This cylinder guides the piston of a nitrogen balancer on a robot. Datum: the open end face of the gas chamber that it screws into, forward positive; sizes in mm.

- Chamber: 150 across, its mouth chamfered to 122. M120 x 2 thread from the face to -30, then a smooth 116 bore from -36 back. The joint must be gas-tight; 3 mm O-ring cord and a 1.4 mm back-up ring are available.
- Piston: bore 63, length 65. Its ends stay between -4 and +164 in work, and go up to 22 further back in a crash. It has soft seals and is fitted from the chamber's end.
- Front end at +196: a flanged rod guide, 124 across, enters the bore by 28. Four M8 screws on a 102 circle hold it, and reach 13 into the barrel.
- Gas behind the piston reaches 193 bar. The space ahead of it must breathe.
- A charging valve and a breather, both M10 x 1, must be reachable from outside.
- Splashes and dust. 300 a year.

Gas pushes the barrel out of the chamber with 19.3 x π/4 x (116² - 63²) = 144 kN. Over 24 mm of engaged M120 thread, of which the roots fill three quarters, that is about 22 MPa in shear, so ordinary S355 will do. It is turned, and the bore ground for the seals.

The outside is 124, level with the rod guide. The wall of 30.5 mm leaves room for four M8 threads on a 102 circle, and the gas stresses the bore to only 33 MPa. The thinner skirt behind it, bored to 100, sees about 130. Behind the thread a 115.9 land with a 5.5 mm groove takes the O-ring and its back-up ring.

From 0 to +5 a collar 132 across stands out and bears on the chamber's face. A plain 124 shoulder would have nothing to bear on: its chamfer would leave its face 122 across, and the chamber's mouth is chamfered to 122 too. The barrel couldn't be tightened, and might work loose. The collar's face is 130 across inside its chamfer, so it bears on a ring 4 mm wide, and the collar ends 2 mm short of the charging port's spot face at +7.

Seals tear on sharp edges and holes. The piston therefore enters over a 15 degree lead-in, and no port lies on its seals' way. The charging port stands on the outside at +16 and reaches the gas through a 5 mm hole that opens in the step behind the bore. The breather's port enters the bore at +162, and its edge lies 15 mm ahead of where the seals stop.

The part in build123d (millimetres):

```python
"""Balancer barrel. Its axis is z, forward positive; the brief's datum, the chamber's open end face, lies at z = 190."""

import math
from dataclasses import dataclass, replace
from build123d import *

PITCH = {3: 0.5, 4: 0.7, 5: 0.8, 6: 1, 8: 1.25, 10: 1.5, 12: 1.75, 16: 2}  # ISO 261 coarse
CLEARANCE = {3: 3.4, 4: 4.5, 5: 5.5, 6: 6.6, 8: 9, 10: 11, 12: 13.5, 16: 17.5}  # ISO 273 medium
COUNTERBORE = {5: 10, 6: 11, 8: 15, 10: 18, 12: 20, 16: 26}
EDGE_BREAK = 0.5


def on_x(x, way=1, y=0, z=0):
    """A face that looks along x; its own x is the part's z."""
    return Plane((x, y, z), x_dir=(0, 0, 1), z_dir=(way, 0, 0))


def on_y(y, way=-1, x=0, z=0):
    """A face that looks along y; its own x is the part's x."""
    return Plane((x, y, z), x_dir=(1, 0, 0), z_dir=(0, way, 0))


def on_z(z, way=1, x=0, y=0):
    return Plane((x, y, z), x_dir=(1, 0, 0), z_dir=(0, 0, way))


def polar(r, angle):
    return r * math.cos(math.radians(angle)), r * math.sin(math.radians(angle))


def circle_of(r, count, start=0.0):
    return tuple(polar(r, start + 360 * k / count) for k in range(count))


@dataclass(frozen=True)
class Holes:
    """Like holes in one face. A tapped hole has its thread to depth, and is drilled three pitches deeper."""
    plane: Plane
    points: tuple
    d: float
    depth: float
    pitch: float = 0
    sink_d: float = 0
    sink: float = 0
    flat: bool = False
    reamed: bool = False
    run_on: float = 0  # how far the drill goes past the reamer

    @property
    def drill(self):
        core = self.d - self.pitch - (0.2 if self.d <= 13 else 0.5) * self.reamed
        return round(core + 0.01, 1) if core <= 13 else round(2 * core) / 2

    @property
    def drilled(self):
        return self.depth + (1.7 if self.flat else 3) * self.pitch + self.run_on

    @property
    def point(self):
        return 0 if self.flat else 0.3 * self.drill

    @property
    def places(self):
        return [self.plane.location * Pos(*p) for p in self.points]

    @property
    def section(self):
        mouth = [(self.sink_d / 2, 0), (self.sink_d / 2, -self.sink), (self.d / 2, -self.sink)] if self.sink else [(self.d / 2, 0)]
        core = [(self.drill / 2, -self.depth), (self.drill / 2, -self.drilled)] if self.drilled > self.depth else []
        return [(0, 0), *mouth, (self.d / 2, -self.depth), *core, (0, -self.drilled - self.point)]

    @property
    def threads(self):
        return [dict(male=False, d=self.d, pitch=self.pitch, **{"from": list(p.position), "to": list((p * Pos(0, 0, -self.depth)).position)}) for p in self.places]

    def at(self, place):
        return replace(self, plane=Plane(place * self.plane.location))


def tapped(plane, points, m, depth):
    return Holes(plane, tuple(points), m, depth, PITCH[m])


def gas_port(plane, depth, points=((0, 0),), sink=1.5):
    """M10 x 1, with a spot face for the fitting's sealing ring."""
    return Holes(plane, points, 10, depth, 1, 18, sink)


@dataclass(frozen=True)
class Bolts:
    """Socket screws through one piece into another. The plane is the joint face and looks toward the heads."""
    plane: Plane
    points: tuple
    m: int
    length: float
    grip: float
    sink: float = 0

    @property
    def clear(self):
        through = self.grip + self.sink
        return Holes(self.plane.offset(through), self.points, CLEARANCE[self.m], through + 0.5, sink_d=COUNTERBORE.get(self.m, 0), sink=self.sink)

    @property
    def tapped(self):
        return tapped(self.plane, self.points, self.m, math.ceil(self.length - self.grip + 1.5 * PITCH[self.m]))

    @property
    def places(self):
        return [self.plane.location * Pos(*p, self.grip) for p in self.points]

    def at(self, place):
        return replace(self, plane=Plane(place * self.plane.location))


@dataclass(frozen=True)
class Turned:
    """A turned shape along z. Outside and inside are runs of (from z, diameter); grooves are (from z, width, diameter); a lead is the (z, height, length) of a slope into a bore, a ramp that of one onto a seat, and a nose the (height, length) of a cone on the last end."""
    outside: tuple
    end: float
    inside: tuple = ()
    grooves: tuple = ()
    inner_grooves: tuple = ()
    chamfer: float = EDGE_BREAK
    lead: tuple = ()
    nose: tuple = ()
    ramp: tuple = ()

    def side(self, runs, way):
        """The corners of one side from the first end to the last, with every standing edge broken."""
        points, ends = [], [z for z, _ in runs[1:]] + [self.end]
        for k, ((z0, d), z1) in enumerate(zip(runs, ends)):
            r = d / 2
            for z, along, other in ((z0, 1, k - 1), (z1, -1, k + 1)):
                step = way * (r - runs[other][1] / 2) if 0 <= other < len(runs) else math.inf
                c = min(self.chamfer, step) if d and step > 0 else 0
                slope = self.ramp if way > 0 else self.lead
                height, length = slope[1:] if slope[:1] == (z,) and step > 0 else self.nose if way > 0 and self.nose and z == self.end else (c, c)
                points += [(r - way * height, z), (r, z + along * length)][::along] if height else [(r, z)]
        return [p for p, q in zip(points, points[1:] + [None]) if p != q]

    @property
    def section(self):
        return self.side(self.outside, 1) + self.side(self.inside or ((self.outside[0][0], 0),), -1)[::-1]

    def diameter(self, z, inside=False):
        return [d for start, d in (self.inside if inside else self.outside) if start <= z][-1]


BORE = 63
# The collar from 190 to 195 bears on the chamber's face, outside the chamfer of its mouth
BARREL = Turned(((138, 115.9), (156, 120), (190, 132), (195, 124)), 386, ((138, 100), (168, BORE)), ((142.5, 5.5, 111), (184, 6, 117)), chamfer=1, lead=(168, 2, 7.5))
GLAND_BOLTS = Bolts(on_z(386), circle_of(51, 4, 45), 8, 20, 7, 9)
CHARGE_PORT, CHARGE_WAY = gas_port(on_x(62, 1, 0, 206), 16), Holes(on_z(BARREL.inside[1][0], -1), ((44, 0),), 5, 39)
VENT_PORT = gas_port(on_y(62, 1, 0, 352), 34)


def outline(points, plane=Plane.XY):
    """A flat face through corner points."""
    with BuildSketch(plane) as sketch:
        with BuildLine():
            Polyline(*points, close=True)
        make_face()
    return sketch.sketch


def turn(points, plane=Plane.XY):
    """Revolves a half section of (radius, height) about a plane's normal."""
    with BuildPart(mode=Mode.PRIVATE) as solid:
        revolve(outline(points, Plane.XZ), Axis.Z)
    return plane * solid.part


def hoop(inner, outer, start, end):
    return turn([(inner / 2, start), (outer / 2, start), (outer / 2, end), (inner / 2, end)])


def cut(*features):
    """Cuts holes and seats out of the piece that is being built."""
    for feature in features:
        tool = turn(feature.section)
        add([place * tool for place in feature.places], mode=Mode.SUBTRACT)


def turned(shape):
    """Adds a turned shape with its grooves."""
    add(turn(shape.section))
    for z, width, d in shape.grooves:
        add(hoop(d, shape.diameter(z + width / 2) + 0.01, z, z + width), mode=Mode.SUBTRACT)
    for z, width, d in shape.inner_grooves:
        add(hoop(d / 2, d, z, z + width), mode=Mode.SUBTRACT)


def way(place, *direction):
    return [round(v, 6) for v in (place * Pos(*(direction or (0, 0, 1)))).position - place.position]


with BuildPart() as barrel:
    turned(BARREL)
    cut(GLAND_BOLTS.tapped, VENT_PORT, CHARGE_PORT, CHARGE_WAY)

result = barrel.part
```
